Two of these in every toy mouse, 600,000 a year, bring a button cell's current to the circuit board. Taking the cell's axis and the underside of the bay's roof as datum, the top of a 5.4 mm cell lies 0.8 mm below the roof, and a 5.0 mm cell must work too, with springs under the cell helping. A 1.4 mm plastic stud hangs from the roof 3.3 mm from the axis; the roof is 1 mm thick with a small window 5.4 mm from the axis, and above it the board spans 1.5 to 2.3 mm, with a 1.4 mm hole there. The current is 0.07 A at most, and knocks must not break contact.

One bent strip does the whole job: tongue, base and solder tab, with no wire. It is stamped from 0.1 mm stainless spring steel 301, 3.6 mm wide. The strip is bought nickel-plated, because bare stainless does not take the board's solder.

The base has a 1.5 mm hole for the stud, which is then staked over it. From there the tongue slopes down at 15° and ends just past the cell's centre, so it presses on the middle whichever pole is up.

The shape shown is the seated one. Formed 3.5° steeper, the tongue is sprung by about 0.16 mm over 2.7 mm. That gives 3 × 190,000 × 0.0003 × 0.16 / 2.7³ = 1.4 N, and some 600 MPa at its root, which hard-rolled 301 stands.

At the other end the strip narrows to a tab 1.2 mm wide and turns up through the window and the board. It stands about 0.6 mm above the board for soldering. The inside bend radius is 0.75 mm, gentle for hard strip.

The model, in build123d:

```python
"""Cell contact. Its base lies under z = 0, the roof of the bay. Its tab stands through the roof and the board, where it is soldered."""

import math
from build123d import *

WALL = 1.0
PLAY = 0.1  # between mouldings that sit together
BELLY = 1.5  # floor clearance
CELL_H = 5.4
DOOR_T = 2.1
DOOR_TOP = BELLY + DOOR_T
CELL_Z, ROOF = DOOR_TOP + PLAY, 9.9
STRIP_T, STRIP_W, STRIP_R = 0.1, 3.6, 0.75
CONTACT_STUD_D = 1.4
TAB_X, TAB_W, TAB_H, TAB_NECK = -5.4, 1.2, 3, 0.2  # along the contact, from the cell's centre
CONTACT_STUD_X, TONGUE_X, TONGUE_ANGLE = -3.3, -2.3, 15
BASE = (Align.CENTER, Align.CENTER, Align.MIN)


def polar(r, degrees):
    return Vector(r, 0).rotate(Axis.Z, degrees)


def rod(at, d, z0, z1, mode=Mode.ADD):
    """A plain round seat or pin along z."""
    with Locations((*tuple(at)[:2], min(z0, z1))):
        Cylinder(d / 2, abs(z1 - z0), align=BASE, mode=mode)


def block(xs, ys, zs, mode=Mode.ADD):
    with Locations((sum(xs) / 2, sum(ys) / 2, sum(zs) / 2)):
        Box(*(abs(b - a) for a, b in (xs, ys, zs)), mode=mode)


def strip(start, runs):
    """The edge of a bent strip on the XZ plane: from start along +x, straight lengths with bends (degrees, up is positive) between them."""
    place, heading, middle = Vector(start), 0, []
    for k, run in enumerate(runs):
        if k % 2:
            centre = place + polar(STRIP_R + STRIP_T / 2, heading + math.copysign(90, run))
            middle.append([(centre + (place - centre).rotate(Axis.Z, run * t), heading + run * t) for t in (0, 0.5, 1)])
        else:
            middle.append([(place, heading), (place + polar(run, heading), heading)])
        place, heading = middle[-1][-1]
    sides = [[[p + polar(STRIP_T / 2, h + way) for p, h in part] for part in middle] for way in (90, -90)]
    edges = [Edge.make_line(*p) if len(p) == 2 else Edge.make_three_point_arc(*p) for side in sides for p in side]
    edges += [Edge.make_line(sides[0][k][k], sides[1][k][k]) for k in (0, -1)]
    return Plane.XZ * Face(Wire(edges))


def leg_length(drop, angle):
    """The straight length after a bend that brings a leaf's tip so far off its base."""
    return (drop - (STRIP_R + STRIP_T) * (1 - math.cos(math.radians(angle)))) / math.sin(math.radians(angle))


BEND_R = STRIP_R + STRIP_T / 2
TONGUE_L = leg_length(ROOF - STRIP_T - CELL_Z - CELL_H, TONGUE_ANGLE)
CONTACT_HOLE = CONTACT_STUD_D + PLAY

with BuildPart() as contact:
    tongue = strip((CONTACT_STUD_X, -STRIP_T / 2), [TONGUE_X - CONTACT_STUD_X, -TONGUE_ANGLE, TONGUE_L])
    solder_tab = strip((-CONTACT_STUD_X, -STRIP_T / 2), [CONTACT_STUD_X - TAB_X - BEND_R, 90, TAB_H - BEND_R]).mirror(Plane.YZ)
    for edge in (tongue, solder_tab):
        extrude(edge, STRIP_W / 2, both=True)
    for side in (1, -1):
        block((TAB_X - WALL, TAB_X + BEND_R + TAB_NECK), (side * TAB_W / 2, side * STRIP_W), (-WALL, TAB_H), Mode.SUBTRACT)
    rod((CONTACT_STUD_X, 0), CONTACT_HOLE, -WALL, 0, Mode.SUBTRACT)

result = contact.part
```
